Please design the plate that carries the electronics in the base of an indoor delivery robot. Datum is the robot's middle at floor level, y rearward, z up; it rests on flat supports at z 174 and is held by M8 screws at (±76, −85) and (±100, 92).

On top sit a 560 g computer (M4 at ±71, 72 ± 40), a 0.2 kg scanner's bracket (M4 at ±56, −130 ± 20), cover spacers (M4 at ±58, −76 and ±102, 182) and a circuit board, 6 mm up, on M3 at (±41, −32 ± 26). Cable grommets for 28 mm holes go at (±70, −38).

Fuses below, within x ±85 and y 135 to 190, must be reachable from above. In front, a stop switch in a cup 60 mm wide reaches back to y −188. The plastic skin beside it needs backing against bumps: it has two pockets, 20.6 wide and 4.6 high, centred at x ±66 and z 176, floors at y −242. Stay within x ±130. We need 1,500 a year.

Everything here mounts on one level, so a flat plate does it: 4 mm 5052-H32, laser-cut with no bends. At 4 mm an M4 thread has over five turns, so the computer, bracket and spacers need no nuts, and the plate fits the skin's pockets with 0.3 mm above and below. The board stands on M3 standoffs clinched into 4.2 mm holes.

Two prongs, 20 mm wide, run forward on either side of the stop switch and end at y −241.7. The skin gives 0.3 mm before it bears on them, and a bump then goes in the plane of the plate, where it is stiff. Between them the edge stays back at y −168, 20 mm behind the switch.

At the rear a notch 176 mm wide starts at y 132 and leaves the fuses open from above. The M8 holes are 9 mm, and the outline's corners are rounded to 4 mm.

The model, in CadQuery:

```python
"""Electronics tray."""

import cadquery as cq

SIDES = (1, -1)  # right, left
CORNERS = ((1, -1), (-1, -1), (1, 1), (-1, 1))  # front right, front left, rear right, rear left
CLEAR = {3: 3.4, 4: 4.5, 5: 5.5, 6: 6.6, 8: 9}  # ISO 273 clearance holes
HALF_D = 245
WALL = 3
NOSE_PLAY = 0.3
PIVOT_Y = -85
PIVOT_POST_X = 76
BRIDGE_Z = 168
BRIDGE_T = 6
BRIDGE_TOP = BRIDGE_Z + BRIDGE_T
BASE_POST = (100, 92)
TRAY_T, TRAY_HALF, TRAY_WAIST, TRAY_Y = 4, 114, 96, (-168, -140, 60, 192)
TRAY_PRONG, PRONG_Y = (56, 76), HALF_D - WALL - NOSE_PLAY  # two prongs back the base front beside the stop button
TRAY_PORTS, TRAY_PORT_D = ((-70, -38), (70, -38)), 28
TRAY_NOTCH = (88, 132)  # leaves the fuses open from above
COVER_POSTS = ((58, -76), (-58, -76), (102, 182), (-102, 182))
LIDAR_Y = -130
LIDAR_HOLES = 20
LIDAR_FOOT_X = 56
COMPUTER_Y = 72
COMPUTER_HOLES = (71, 40)
STANDOFF_D = 4.2
MOTION_BOARD_Y = -32
MOTION_HOLES = tuple((sx * 41, sy * 26) for sx, sy in CORNERS)


def four(x, y):
    return [(sx * x, sy * y) for sx, sy in CORNERS]


PIVOT_POSTS, BASE_POSTS = [(s * PIVOT_POST_X, PIVOT_Y) for s in SIDES], [(s * BASE_POST[0], BASE_POST[1]) for s in SIDES]
CHASSIS_POSTS = PIVOT_POSTS + BASE_POSTS
LIDAR_FOOT_SCREWS = [(x, LIDAR_Y + y) for x, y in four(LIDAR_FOOT_X, LIDAR_HOLES)]
COMPUTER_SCREWS = [(x, COMPUTER_Y + y) for x, y in four(*COMPUTER_HOLES)]
MOTION_STANDOFFS = [(x, MOTION_BOARD_Y + y) for x, y in MOTION_HOLES]
TRAY_TAPS = [*LIDAR_FOOT_SCREWS, *COMPUTER_SCREWS, *COVER_POSTS]

(throat, shoulder, hip, tail), (inner, outer) = TRAY_Y, TRAY_PRONG
half = [(inner, throat), (inner, -PRONG_Y), (outer, -PRONG_Y), (outer, throat), (TRAY_WAIST, shoulder), (TRAY_WAIST, hip), (TRAY_HALF, hip + TRAY_HALF - TRAY_WAIST),
        (TRAY_HALF, tail), (TRAY_NOTCH[0], tail), TRAY_NOTCH]
result = (
    cq.Workplane("XY", origin=(0, 0, BRIDGE_TOP))
    .polyline([*half, *((-x, y) for x, y in half[::-1])])
    .close()
    .extrude(TRAY_T)
    .edges("|Z")
    .fillet(4)
    .faces(">Z")
    .workplane(origin=(0, 0, 0))
    .pushPoints(CHASSIS_POSTS)
    .hole(CLEAR[8])
    .pushPoints(TRAY_TAPS)
    .hole(4)
    .pushPoints(MOTION_STANDOFFS)
    .hole(STANDOFF_D)
    .pushPoints(TRAY_PORTS)
    .hole(TRAY_PORT_D)
)
```
